This part carries a crutch's sprung saddle and slides in the main tube to set its height.

Datum: where the slide's axis and the saddle's axis cross, at 13.5°. The plane of both is turned 15° outward from the walking direction.

- Collar bore 30.25 mm; at the shortest setting it ends 23 mm below the datum.
- Lock: two 8 mm buttons, 177.3 mm below, square to the walk.
- Stop ring: two 4 mm pips 12 mm above the buttons, 74° either side of a line 20° inward from the walk.
- Guide plug: 28 mm bore; opposite 4 mm pips 13 mm from the end, 20° from the buttons. The end may lie 42 mm below the buttons.
- Saddle cup: hangs on the rim, 95 mm above; 27.8 mm across down to 24 mm above the datum. Outer side: 7.1 mm stud 23 mm below the rim, with a 2.1 mm rib above. Inner side: 7.85 mm key, 15.4 mm deep.
- Load: 670 N, 45 mm off the axis at the collar.
- 30,000 a year.

Collar and plug fix the tube at 30 mm outside and 28 mm inside. With that 1 mm wall the load gives 670 N × 45 mm / 640 mm³ = 47 MPa at the collar, well within aluminium 6061-T6. Anodising gives a hard sliding face.

The bend has to fit between two straights. On a 180 mm radius it starts 21 mm from the datum on each leg, so it stays clear of the collar by under 2 mm and of the cup's full width by 3 mm. The tube is bent on a mandrel and drilled afterwards, so that the holes keep their places.

It runs 37 mm past the buttons, which lengthens the guide and stays inside the 42 mm allowed. Button holes are 8.2 mm, pip holes 4.3 mm. The keyhole is 7.5 mm, with a 2.5 mm notch above for the stud's rib. Opposite, an 8 mm slot runs from the rim down to a drilled round end, which avoids sharp corners.

The model, in OpenSCAD:

```openscad
/* Upper tube. */

$fn = 96;
eps = 0.01;

BOW = 15;  // the bend is turned outward by this angle, to clear the hip
LOCK_HOLE = 8.4;
BUTTON_D = 8;
BUTTON_HOLE = 8.2;  // in the inner tubes
LASH = (LOCK_HOLE + BUTTON_HOLE) / 2 - BUTTON_D;
UPPER_LOCK = 85;
TUBE_D = 30;
UPPER_BEND = 13.5;
UPPER_R = 180;
TUBE_WALL = 1;
TUBE_BORE = TUBE_D - 2 * TUBE_WALL;
NECK = 262;
UPPER_UP = 95;
UPPER_LAP = 37;
UPPER_BUTTON = NECK - UPPER_LOCK + LASH;
UPPER_DOWN = UPPER_BUTTON + UPPER_LAP;
// the keyhole for the saddle's release stud
STUD_DOWN = 23;
KEYHOLE_D = 7.5;
NOTCH_W = 2.5;
NOTCH_UP = 6;
KEY_W = 8;
KEY_L = 12;
PIP_AT = 13;
PIP_HOLE = 4.3;
RING_AT = 12;
RING_PIP = 74;
ARM_YAW = 20;  // the pip holes of stop ring and guide plug are turned inward from the walk by this angle
STROKE = 32;
FLANGE_Z = -3;
FLANGE_T = 3.5;
CUP_LIP = 1.5;
NECK_Z = FLANGE_Z - FLANGE_T;
TUBE_TOP = NECK_Z - STROKE - CUP_LIP;
STUD_Z = TUBE_TOP - STUD_DOWN;
BEND_STEPS = 27;

// A round rod, which comes up the z axis and leans toward +x.
module bent_rod(d, down, up, angle, radius) {
    setback = radius * tan(angle / 2);
    // x, z and lean of each cross-section
    path = [
        [0, -down, 0],
        for (k = [0 : BEND_STEPS])
            let (a = angle * k / BEND_STEPS)
            [radius * (1 - cos(a)), radius * sin(a) - setback, a],
        [up * sin(angle), up * cos(angle), angle]
    ];
    n = $fn;
    last = len(path) - 1;
    polyhedron(
        points = [
            for (p = path, i = [0 : n - 1])
                let (x = d / 2 * cos(360 * i / n), y = d / 2 * sin(360 * i / n))
                [p[0] + x * cos(p[2]), y, p[1] - x * sin(p[2])]
        ],
        faces = [
            [for (i = [0 : n - 1]) i],
            for (k = [0 : last - 1], i = [0 : n - 1])
                let (j = (i + 1) % n)
                [k * n + i, (k + 1) * n + i, (k + 1) * n + j, k * n + j],
            [for (i = [n - 1 : -1 : 0]) last * n + i]
        ],
        convexity = 4
    );
}

// A length of tube, which comes up the z axis and leans toward +x.
module bent(d, bore, down, up, angle, radius) {
    difference() {
        bent_rod(d, down, up, angle, radius);
        bent_rod(bore, down + eps, up + eps, angle, radius);
    }
}

// in the upper tube
module pivot() {
    rotate([0, UPPER_BEND, 0])
        translate([0, 0, UPPER_UP - TUBE_TOP])
            rotate(BOW)
                children();
}

module drill(d, through = false) {
    cylinder(d = d, h = 2 * TUBE_D, center = through);
}

// A round hole with a slot that runs up from its centre.
module slotted_drill(d, w, up) {
    linear_extrude(2 * TUBE_D) {
        circle(d = d);
        translate([-w / 2, 0])
            square([w, up]);
    }
}

module upper_drills() {
    translate([0, 0, -UPPER_BUTTON])
        rotate([90, 0, BOW])
            drill(BUTTON_HOLE, through = true);

    for (way = [-1, 1])
        translate([0, 0, RING_AT - UPPER_BUTTON])
            rotate([0, 90, BOW + ARM_YAW + way * RING_PIP])
                drill(PIP_HOLE);

    translate([0, 0, PIP_AT - UPPER_DOWN])
        rotate([90, 0, BOW + ARM_YAW])
            drill(PIP_HOLE, through = true);

    // keyhole
    pivot()
        translate([0, 0, STUD_Z])
            rotate([90, 0, 0])
                slotted_drill(KEYHOLE_D, NOTCH_W, NOTCH_UP);

    // keyway
    pivot()
        translate([0, 0, TUBE_TOP - KEY_L])
            rotate([90, 0, 180])
                slotted_drill(KEY_W, KEY_W, KEY_L + 1);
}

difference() {
    bent(TUBE_D, TUBE_BORE, UPPER_DOWN, UPPER_UP, UPPER_BEND, UPPER_R);
    upper_drills();
}
```
